Each of two rack drives in a robot needs a base under its gearbox, so 600 a year, one design for both.

Datum (mm): gearbox axis, gearbox face at z 0, x toward the rack. The gearbox has a 90 mm pilot 12 long, a 120 mm body and four M8 threads on a 108 circle, at 45 degrees to x. Its pinion's middle hangs at z −63. The rack's middle lies 47 below the machine's mounting surface, which has M8 threads at x ±50, y ±66 and an opening for the pinion.

On assembly the drive slides along x into mesh, by up to 0.8 either way. A setting screw pushes from −x, 8 above the surface; its block ends at x −68. An oiling wheel hangs on an M8 stud at x 13.8 and y 60 in one drive, y −60 in the other.

The rack pushes along y with up to 4.5 kN, when the motor's brake holds against it.

The heights fix the thickness: 63 − 47 = 16 mm. The plate is milled from 6061, 124 x 160 mm, and the pilot hole is bored to 90 mm, since it sets the pinion's position.

The gearbox screws come from below. Their heads are sunk 9 mm, so the underside stays flat on the machine, and 7 mm of plate remains under them.

The four holding screws lie outside the gearbox's 120 mm body, where a key reaches them from above. Their holes are 10 mm for M8, which gives 1 mm of slide either way. The −x edge lies 6 mm from the setting block, and its screw pushes there and backs the drive up.

The rack's push is held by friction. It acts at the pinion's pitch radius, 31.8 mm off the axis, so it also twists the plate, by 143 Nm. Each of the four M8 takes a quarter of the push, 1.13 kN, and at its radius of 83 mm another 0.43 kN from the twist: 1.6 kN at most. At about 16 kN and a coefficient of 0.15, each holds 2.4 kN.

Both places for the oiling wheel's stud are tapped, so one plate suits either drive.

CAD program (FreeCAD, mm):

```python
"""Gearbox plate."""

import math
import FreeCAD as App
import Part
from FreeCAD import Vector

EZ = Vector(0, 0, 1)
SIDES = (-1, 1)
TEETH = 30
FELT_TEETH = 17
FEED = 200
TOOTH_PITCH = FEED / TEETH
PINION_R, FELT_R = (n * TOOTH_PITCH / (2 * math.pi) for n in (TEETH, FELT_TEETH))
GEARBOX_PILOT = 90
GEARBOX_CIRCLE = 108
PLATE_W, PLATE_L, PLATE_T, PLATE_SCREWS, PLATE_PLAY = 124, 160, 16, (50, 66), 1
FELT_OFFSET = 60
CLEARANCE = {3: 3.4, 4: 4.5, 5: 5.5, 6: 6.6, 8: 9, 10: 11, 12: 13.5}
COUNTERBORE = {4: 8, 5: 10, 6: 11, 8: 14, 10: 18, 12: 20}
LEAD_IN = 0.5


def four(x, y):
    return [(i * x, j * y) for i in SIDES for j in SIDES]


def hole(shape, d, start, end, places):
    for x, y in places:
        shape = shape.cut(Part.makeCylinder(d / 2, end - start, Vector(x, y, start), EZ))
    return shape


def seat(shape, d, floor, mouth):
    """A bore that something fits in, with a lead-in at its mouth."""
    shape = hole(shape, d, floor, mouth, [(0, 0)])
    return shape.cut(Part.makeCone(d / 2, d / 2 + LEAD_IN, LEAD_IN, Vector(0, 0, mouth - LEAD_IN), EZ))


GEARBOX_GRIP = 7
GEARBOX_BOLTS = four(*[GEARBOX_CIRCLE / 2 * math.sqrt(0.5)] * 2)
PLATE_BOLTS = four(*PLATE_SCREWS)
FELT_HOLES = [(PINION_R - FELT_R, s * FELT_OFFSET) for s in SIDES]

plate = Part.makeBox(PLATE_W, PLATE_L, PLATE_T, Vector(-PLATE_W / 2, -PLATE_L / 2, -PLATE_T))
plate = plate.makeFillet(8, [e for e in plate.Edges if e.BoundBox.ZLength > PLATE_T / 2])
plate = seat(plate, GEARBOX_PILOT, -PLATE_T, 0)
plate = hole(plate, CLEARANCE[8], -PLATE_T, 0, GEARBOX_BOLTS)
plate = hole(plate, COUNTERBORE[8], -PLATE_T, -GEARBOX_GRIP, GEARBOX_BOLTS)
plate = hole(plate, CLEARANCE[8] + PLATE_PLAY, -PLATE_T, 0, PLATE_BOLTS)  # to set the mesh
plate = hole(plate, 8, -PLATE_T, 0, FELT_HOLES)  # M8

result = plate.removeSplitter()
Part.show(result)
```
